A track sprocket on a slope mower pulls sideways on its 35 mm shaft with up to 2,400 N, and this housing must carry that load so that the gearbox behind it gives only torque. Measured outward from the frame wall's outer face, the wall runs from −4 to 0 and a reinforcing plate from 0 to 6, both with an 80.6 mm hole and four 11 mm holes on a 100 mm circle for M10 cap screws with 16 mm heads; the gearbox's 62 mm spigot reaches to −0.3, and the sprocket's boss starts at 69 with its middle at 100. The shaft runs in two sealed 6007 bearings (35 × 62 × 14), in mud and water. We need 600 a year.

Everything here shares one axis, so I turn the housing from an S235 billet, drill the four holes in a jig and mask the seats when it is coated.

The bearings sit at 0 to 14 and 46 to 60, as far apart as the space before the sprocket allows with a circlip outside them. Their centres are 46 mm apart, so the outer one carries 2,400 × 93 / 46 = 4.9 kN and the inner one 2.5 kN.

An 80 mm spigot sits in the holes of both plates and ends at −3.5, just inside the wall. The gearbox's spigot enters the same 62 mm bore as the inner bearing, which puts gearbox and shaft on one axis.

The flange is 124 mm in diameter and 12 mm thick, and bears on the reinforcing plate. The barrel is 76 mm, with a small cone at its root that stays 1 mm clear of the screw heads. It ends at 66, 3 mm short of the sprocket.

CAD program (CadQuery, mm):

```python
"""Bearing housing. Carries the track's pull, so that the gearbox takes only torque. It reaches through both plates, and the gearbox's spigot sits in its bearing bore."""

import cadquery as cq

HEAVY = 6
CLEAR = {3: 3.4, 4: 4.5, 5: 5.5, 6: 6.6, 8: 9, 10: 11, 14: 14.5}  # clearance holes by thread
BEARING = {6007: (35, 62, 14), 6202: (15, 35, 11), 6204: (20, 47, 14)}  # bore, outside, width
LEAD_IN = 0.5
SEAT_PRESS = 0.02
SEAT_INS = (0, 46)
HOUSING_D, HOUSING_IN, HOUSING_L, FLANGE_D, FLANGE_T, SPIGOT_D, DRIVE_PCD = 76, -3.5, 66, 124, 12, 80, 100
CIRCLIP = (65, 2.15)


_, outside, wide = BEARING[6007]
(inner, outer), r, face = SEAT_INS, (outside - SEAT_PRESS) / 2, HEAVY + FLANGE_T
housing = (
    cq.Workplane("XZ")
    .polyline([
        (r + LEAD_IN, HOUSING_IN), (SPIGOT_D / 2 - LEAD_IN, HOUSING_IN), (SPIGOT_D / 2, HOUSING_IN + LEAD_IN),
        (SPIGOT_D / 2, HEAVY), (FLANGE_D / 2, HEAVY), (FLANGE_D / 2, face - 1), (FLANGE_D / 2 - 1, face),
        (HOUSING_D / 2 + 3, face), (HOUSING_D / 2, face + 3), (HOUSING_D / 2, HOUSING_L - 1),
        (HOUSING_D / 2 - 1, HOUSING_L), (r + LEAD_IN, HOUSING_L), (r, HOUSING_L - LEAD_IN),
        (r, outer), (r - 3, outer), (r - 3, inner + wide), (r, inner + wide), (r, HOUSING_IN + LEAD_IN),
    ])
    .close()
    .revolve(360, (0, 0, 0), (0, 1, 0))
)

# DIN 472 groove
groove = cq.Workplane("XY", origin=(0, 0, outer + wide)).circle(CIRCLIP[0] / 2).extrude(CIRCLIP[1])
housing = housing.cut(groove)

bolts = (
    cq.Workplane("XY")
    .polarArray(DRIVE_PCD / 2, 0, 360, 4)
    .circle(CLEAR[10] / 2)
    .extrude(HOUSING_L)
)
housing = housing.cut(bolts)

result = housing
```
